This plate is the floor of a quadcopter's electronics bay and the upper jaw that clamps its four arms. Take the centre between the motors as datum, x toward the nose.

Underneath, each arm root is held by M3 bolts at (45.7, 29.6), (56.1, 25.9) and (45.9, 14.1), mirrored into all four quarters. Each arm brings a moment of 0.49 N m. A second plate, the belly, lies 3 mm below; its 6 mm access holes let in the screws for the posts and the flight controller.

On top stand six posts with 6.5 mm ends, M3, at (79, ±19.5), (0, ±30) and (-80, ±15). The flight controller uses M3 holes on a 30.5 or 45 mm square about the datum. Equipment of 0.38 kg presses with 18.6 N in a 5 g landing. Wires must rise from the gap below into the bay. A camera mount of 2 mm sheet, with a tab just under 16 mm wide, may stand at x = 84.7.

Quantity: 3,000 a year, for outdoor use. Length limit 205 mm.

The plate has to be stiff over the arm roots and open between them. I use 1.5 mm glass-epoxy sheet, which insulates under the electronics, and drill and rout it.

The outline is widest where it has work to do: 72 mm at the arm bolts and 68 mm at the ears under the middle posts. Between them it narrows to about 53 mm, which still holds the 45 mm board square.

Four five-sided windows and two kite-shaped ones let wires up and save weight. They leave a 3.4 mm centre rib and solid strips toward the arm bolts. The weakest section is at x = 22.5, where 25 mm of width remains. With 18.6 N at the centre of a 92 mm span, it sees about 23 MPa.

The nose slot is 2.2 x 16 mm with relieved ends, for the camera tab. A matching slot at the tail takes a cable tie. All M3 holes are 3.2 mm.

CAD program (CadQuery, mm):

```python
"""Inner plate, drawn upside down: the bay is on the z = 0 side, and the second plate, the belly, lies above."""

from math import cos, radians, sin
import cadquery as cq

PLATE_T = 1.5
BOLT_HOLE = 3.2
CORNER_R = 1.2  # windows, for a 2 mm cutter
MOTOR_X, MOTOR_Y = 75, 94
ARM_SWEEP = 20
OUTER_BOLT = (-70.5, 5.5)
INNER_BOLT_X = -85
REAR_POST, MID_POST, FRONT_POST = (-80, 15), (0, 30), (79, 19.5)
LOWER_EAR = (6, 34)
LOWER_WAIST = (20, 26.7)
LOWER_SHOULDER = (43, 36.2)
LOWER_KNEE = (67.5, 26.4)
LOWER_CORNER = (90.3, 23.2)
LOWER_END = 92.5
LOWER_EAR_R, LOWER_SHOULDER_R, LOWER_KNEE_R, LOWER_CORNER_R = 2, 2, 30, 4
BOARD_SQUARES = (30.5, 45)  # flight-controller standards, M3
SPARE_POSTS = [(36.7, 21.6), (85.8, 18.7)]
SLOT_L, SLOT_W = 21, 2.7
INNER_SLOT_PITCH = 7
INNER_WINDOW = [(17.7, 1.7), (34.5, 1.7), (41.5, 8.7), (35.5, 17), (17.7, 11)]  # outer corners
KITE_WINDOW = [(44, 0), (54.5, 11.7), (60.5, 11.7), (67, 0)]
TAB_SLOT_X, TAB_SLOT_L, TAB_SLOT_W, TAB_RELIEF_L = 84.7, 16, 2.2, 4.6  # a strap, or a tab of 2 mm sheet with 0.2 of play


def both_sides(*points):
    return [(x, side * y) for x, y in points for side in (1, -1)]


def on_arm(end, side, x, y):
    """Where a point of an arm lies in the frame; end is 1 at the nose, side is 1 at +y."""
    s, c = sin(radians(ARM_SWEEP)), cos(radians(ARM_SWEEP))
    return end * (MOTOR_X + x * s + y * c), side * (MOTOR_Y + x * c - y * s)


CORNERS = [(1, 1), (1, -1), (-1, -1), (-1, 1)]
POSTS = both_sides(FRONT_POST, MID_POST, REAR_POST)
OUTER_BOLTS = [on_arm(*corner, *bolt) for corner in CORNERS for bolt in both_sides(OUTER_BOLT)]
INNER_BOLTS = [on_arm(*corner, INNER_BOLT_X, 0) for corner in CORNERS]
BOLTS_UP = OUTER_BOLTS + INNER_BOLTS[2:]  # nut on the belly
BOLTS_DOWN = INNER_BOLTS[:2]  # head on the belly
BOARD_HOLES = [(end * square / 2, side * square / 2) for square in BOARD_SQUARES for end, side in CORNERS]


def round_corner(body, radius, point):
    """Fillets the upright edge that stands at this point."""
    return body.edges(cq.selectors.NearestToPointSelector((*point, PLATE_T / 2))).fillet(radius)


def window(corners):
    return cq.Workplane("XY").polyline(corners).close().extrude(PLATE_T).edges("|Z").fillet(CORNER_R)


def kite_window(end):
    return window([(end * x, y) for x, y in KITE_WINDOW] + [(end * x, -y) for x, y in KITE_WINDOW[-2:0:-1]])


def tab_slot():
    """Left empty, for the owner's gear: the one at the nose takes a camera's strap or mount, the one at the tail a cable tie. The cross slots relieve its corners."""
    return (
        cq.Workplane("XY")
        .rect(TAB_SLOT_W, TAB_SLOT_L - TAB_SLOT_W)
        .extrude(PLATE_T)
        .pushPoints(both_sides((0, (TAB_SLOT_L - TAB_SLOT_W) / 2)))
        .slot2D(TAB_RELIEF_L, TAB_SLOT_W)
        .extrude(PLATE_T)
    )


def lower_outline():
    def line(start, end):
        return cq.Edge.makeLine(cq.Vector(*start), cq.Vector(*end))

    def tangent_arc(start, end, tangent):
        return cq.Edge.makeTangentArc(cq.Vector(*start), cq.Vector(*tangent), cq.Vector(*end))

    quarter = cq.Wire.assembleEdges([
        line((0, LOWER_EAR[1]), LOWER_EAR),
        tangent_arc(LOWER_WAIST, LOWER_EAR, tangent=(-1, 0)),
        tangent_arc(LOWER_WAIST, LOWER_SHOULDER, tangent=(1, 0)),
        line(LOWER_SHOULDER, LOWER_KNEE),
        line(LOWER_KNEE, LOWER_CORNER),
        tangent_arc((LOWER_END, 0), LOWER_CORNER, tangent=(0, 1)),
        line((LOWER_END, 0), (0, 0)),
        line((0, 0), (0, LOWER_EAR[1])),
    ])
    body = cq.Workplane("XY").add(quarter).toPending().extrude(PLATE_T)
    body = round_corner(body, LOWER_EAR_R, LOWER_EAR)
    body = round_corner(body, LOWER_SHOULDER_R, LOWER_SHOULDER)
    body = round_corner(body, LOWER_KNEE_R, LOWER_KNEE)
    body = round_corner(body, LOWER_CORNER_R, LOWER_CORNER)
    return body.mirror("XZ", union=True).mirror("YZ", union=True)


plate, slot = lower_outline(), tab_slot()
windows = [window([(end * x, side * y) for x, y in INNER_WINDOW]) for end, side in CORNERS] + [kite_window(end) for end in (1, -1)]
for opening in windows:
    plate = plate.cut(opening)
plate = plate.cut(cq.Workplane("XY").rarray(1, INNER_SLOT_PITCH, 1, 3).slot2D(SLOT_L, SLOT_W).extrude(PLATE_T))
for x in (TAB_SLOT_X, -TAB_SLOT_X):
    plate = plate.cut(slot.translate((x, 0, 0)))

plate = plate.cut(
    cq.Workplane("XY").pushPoints(BOLTS_UP + BOLTS_DOWN + POSTS).circle(BOLT_HOLE / 2).extrude(PLATE_T)
)
plate = plate.cut(  # under the belly's access holes
    cq.Workplane("XY").pushPoints(BOARD_HOLES + both_sides(*SPARE_POSTS)).circle(BOLT_HOLE / 2).extrude(PLATE_T)
)

result = plate
```
